Inside a breaker's handle drive, a rod joins a crank to a swinging arm. Both pins have 6.9 mm shoulders, 184.7 mm apart, and leave 3.3 mm of width for the rod. With the handle raised, the 9.94 mm handle shaft comes close: its centre is then 10.2 mm along the line of pins from the crank's pin and 6.3 mm above that line. The rod also passes a slot 7 mm wide in the front plate. It pushes with 375 N each time the breaker is reset. If the breaker's contacts have welded and someone puts 150 N on the handle, the push reaches 2.5 kN. Dry indoor air; 3,000 a year.

The shaft sets the shape. A straight bar 12 mm wide would run 4.6 mm into it with the handle raised. So the link has a knee, 5 mm along and 8 mm below the line of pins, which passes under the shaft with about 1 mm to spare.

It is laser-cut from 4 mm S355, with the eyes reamed to 7 mm in a jig, because their play comes straight off the drive's stroke. Zinc plating follows.

At reset the knee bends under 375 N x 8 mm, which is 31 MPa on a 12 x 4 section. Welded contacts are another matter, and they set the thickness. In 3.04 mm sheet, which the pins' 3.3 mm would take, the link as a pin-ended strut buckles sideways at about 1.7 kN, below the 2.5 kN asked. The pin heads would steady the eyes somewhat, but I don't lean on them: a buckled link could let the handle go to off while the contacts are still closed. In 4 mm sheet it buckles at 3.9 kN and still passes the 7 mm slot.

The pins have to follow. I ask their designer for shoulders that leave 4.3 mm instead of 3.3, and for heads 1.5 mm thick instead of 2, or the crank's pin rubs on the handle's housing. The push then acts on the pins about 2.2 mm out from the crank and the arm, instead of 1.7, so their riveted ends need checking at 2.5 kN too.

CAD program (OpenSCAD, mm):

```openscad
// Link.

$fn = 96;

GA14 = 1.9;
GA16 = 1.52;
FRONT = 188;
BREAKER_Z = 203.5;
TOGGLE_PIVOT = 49;
TOGGLE_RISE = 2;
THROW = 20;  // up to on
OVERTRAVEL = 2;  // down through off to reset; the operator goes further, for its play
STROKE = THROW + OVERTRAVEL;
BARRIER_T = 0.8;
BREAKER_Y = -GA14 - BARRIER_T;
SHAFT_Z = 276;
SHAFT_H = 38;
// angles from forward, positive upward; at off the crank is 5 past centre
CRANK_R = 12;
CRANK_OFF = -154;
BAIL_R = 29.7;
BAIL_ARM = -56;
EYE_BORE = 7;
LINK_W = 12;
LINK_T = 4;  // 3.04 would buckle over welded contacts; the pins' shoulders must leave 4.3
eps = 0.01;

function polar(radius, angle) = radius * [cos(angle), sin(angle)];
function arm(radius, angle) = polar(radius, 180 - angle);

// Pivots and pins as [y, z]
SHAFT = [-FRONT - GA16 - SHAFT_H, SHAFT_Z];
PIVOT = [BREAKER_Y - TOGGLE_PIVOT, BREAKER_Z + TOGGLE_RISE];
CRANK_PIN = SHAFT + arm(CRANK_R, CRANK_OFF);
BAIL_PIN = PIVOT + arm(BAIL_R, BAIL_ARM - STROKE);
LINK = norm(BAIL_PIN - CRANK_PIN);  // between the eyes

module link_blank() {
    // Its knee passes under the shaft when the handle is on
    knee = [5, -8];
    linear_extrude(LINK_T)
        for (eye = [[0, 0], [LINK, 0]])
            hull() {
                translate(eye) circle(d = LINK_W);
                translate(knee) circle(d = LINK_W);
            }
}

difference() {
    link_blank();
    for (x = [0, LINK])
        translate([x, 0, -eps])
            cylinder(d = EYE_BORE, h = LINK_T + 2 * eps);
}
```
